After a gauge is filled with 0.165 l of glycol, this piece closes the filling hole, 12 mm across in a flat of the 1 mm stainless case wall. The flat is 16.7 mm wide; from its outer face 10 mm is free outside and 15 mm inside. It must keep the liquid in from -10 to +50 °C, let the fitter open a small vent with side cutters, come out by hand for topping up, and blow out at about 2 bar if the pressure tube bursts, before the window gives way; oil mist is usual, and 20,000 are needed per year.

One moulded piece of NBR does all four jobs, and this rubber stands oil and glycol. At 2 bar the hole sees 0.2 MPa × 113 mm² = 23 N, so the barb must let go at about that force: it is only 13.2 mm across, and the plug is hollow with a 1.5 mm wall, so it folds inward. The release pressure is still to be tested.

The neck is 12.6 mm in a 12 mm hole and seals by its squeeze. It is 0.8 mm long in a 1 mm wall, so the barb pulls the 15 mm head down on the flat. The barb tapers to 11.4 mm for easy entry, and its shallow undercut strips out of the mould.

The nipple has a 3 mm neck that shows where to cut. A blind hole runs on 1 mm past that neck, so any cut there opens the vent.

The model, in CadQuery:

```python
"""Fill plug. z = 0 lies on the case's flat."""

import cadquery as cq

CASE_T = 1
FILL_D = 12
PLUG_HEAD_D, PLUG_HEAD_H, PLUG_NECK_D, PLUG_NECK_L, PLUG_WALL = 15, 1.5, 12.6, CASE_T - 0.2, 1.5  # the barb pulls the head down
PLUG_BARB_D, PLUG_RAMP, PLUG_L = 13.2, 0.5, 3.5
NIPPLE_D, NIPPLE_H, NIPPLE_TIP_R = 3.8, 5, 0.35
SNIP_D, SNIP_H = 3, 1  # the neck at which the nipple is snipped
VENT_D, VENT_MOUTH_D, VENT_H = 1.3, 2, 3.5  # runs on past that neck


def outline(corners):
    """A face from corners (x, y) and rounded corners (x, y, radius)."""
    points = [corner[:2] for corner in corners]
    sketch = cq.Sketch().polygon(points + points[:1])
    for corner in corners:
        if len(corner) == 3:
            x, y, radius = corner
            sketch = sketch.reset().vertices(cq.selectors.NearestToPointSelector((x, y, 0))).fillet(radius)
    return sketch.reset()


def turned(corners):
    """A body of revolution about z from a half section (r, z)."""
    return cq.Workplane("XZ").placeSketch(outline(corners)).revolve(360, (0, 0, 0), (0, 1, 0))


hollow_r, snip_top = PLUG_NECK_D / 2 - PLUG_WALL, PLUG_HEAD_H + SNIP_H
plug = turned([(0, VENT_H), (VENT_D / 2, VENT_H), (VENT_MOUTH_D / 2, 0), (hollow_r, 0, 0.5), (hollow_r, -PLUG_L), (FILL_D / 2 - 0.3, -PLUG_L),
               (PLUG_BARB_D / 2, -PLUG_NECK_L - PLUG_RAMP), (PLUG_NECK_D / 2, -PLUG_NECK_L), (PLUG_NECK_D / 2, 0), (PLUG_HEAD_D / 2, 0),
               (PLUG_HEAD_D / 2, PLUG_HEAD_H, 1), (SNIP_D / 2, PLUG_HEAD_H, 0.3), (SNIP_D / 2, snip_top - 0.3), (NIPPLE_D / 2, snip_top),
               (NIPPLE_TIP_R, NIPPLE_H, NIPPLE_TIP_R), (0, NIPPLE_H)])

result = plug
```
